Seal the joint between a motor frame and the hollow pedestal of its power connector to IP67, against coolant and oil, with the frame at up to 110 °C. From the connector's axis, the frame has a flat recess 1.15 mm deep that runs from 32.5 mm behind to 43 mm ahead and 28.7 mm to each side, with 3.5 mm corners. The pedestal's foot closes it, metal on metal. Four M4 screws pass at ±22.25 mm both ways, and water can come down their holes. A cable grommet and an earth lug inside need clear space from 27.4 mm behind to 36.5 mm ahead and 16.5 mm to each side. One goes in each of 3,000 motors a year.

The recess fixes the squeezed thickness, so the free choice is the sheet. At 1.5 mm it is pressed to 1.15 mm, a squeeze of 23 %, and metal contact stops it there however hard the screws are tightened.

NBR withstands oil and coolant. At 110 °C it is near its limit, so its permanent set has to be tested. A flat shape with five openings is cut from sheet on a steel-rule die.

The outline stays 0.3 mm inside the recess on every side, which gives the rubber somewhere to bulge. The opening is 67 × 34 mm and clears the grommet and the lug. It leaves strips about 4 mm wide at the two ends and 11 mm at the sides, where the screws pass. Between each 4.5 mm screw hole and the opening there are still 3 mm of rubber, which stop water that creeps down the screw.

The part in FreeCAD (millimetres):

```python
"""Pedestal gasket."""

import FreeCAD as App
import Part
from FreeCAD import Vector

TOP_GASKET_T = 1.5
RECESS_R = 3.5
GASKET_RIM = 1
GASKET_ROOM = 0.3
POWER = dict(holes=44.5)
PEDESTAL_BACK = 33.5
PEDESTAL_NOSE = 44
PEDESTAL_W = 59.4
PEDESTAL_RECESS = (GASKET_RIM - PEDESTAL_BACK, PEDESTAL_NOSE - GASKET_RIM, GASKET_RIM - PEDESTAL_W / 2, PEDESTAL_W / 2 - GASKET_RIM, RECESS_R)


def square_of(width):
    return [(x * width / 2, y * width / 2) for x, y in ((1, 1), (-1, 1), (-1, -1), (1, -1))]


def slab(x0, x1, y0, y1, radius):
    """A rectangle with round corners, as thick as the gasket."""
    box = Part.makeBox(x1 - x0, y1 - y0, TOP_GASKET_T, Vector(x0, y0, 0))
    corners = [e for e in box.Edges if abs(e.CenterOfMass.z - TOP_GASKET_T / 2) < 1e-6]
    return box.makeFillet(radius, corners)


def discs(points, diameter):
    return [Part.makeCylinder(diameter / 2, TOP_GASKET_T, Vector(x, y, 0)) for x, y in points]


def lying_in(recess):
    x0, x1, y0, y1, radius = recess
    return x0 + GASKET_ROOM, x1 - GASKET_ROOM, y0 + GASKET_ROOM, y1 - GASKET_ROOM, radius


PEDESTAL_GASKET = (lying_in(PEDESTAL_RECESS), (-28, 39, -17, 17, 3), square_of(POWER["holes"]), 4.5)


def gasket(outline, opening, screws, hole):
    part = slab(*outline).cut(slab(*opening))
    for disc in discs(screws, hole):
        part = part.cut(disc)
    return part


result = gasket(*PEDESTAL_GASKET)
Part.show(result)
```
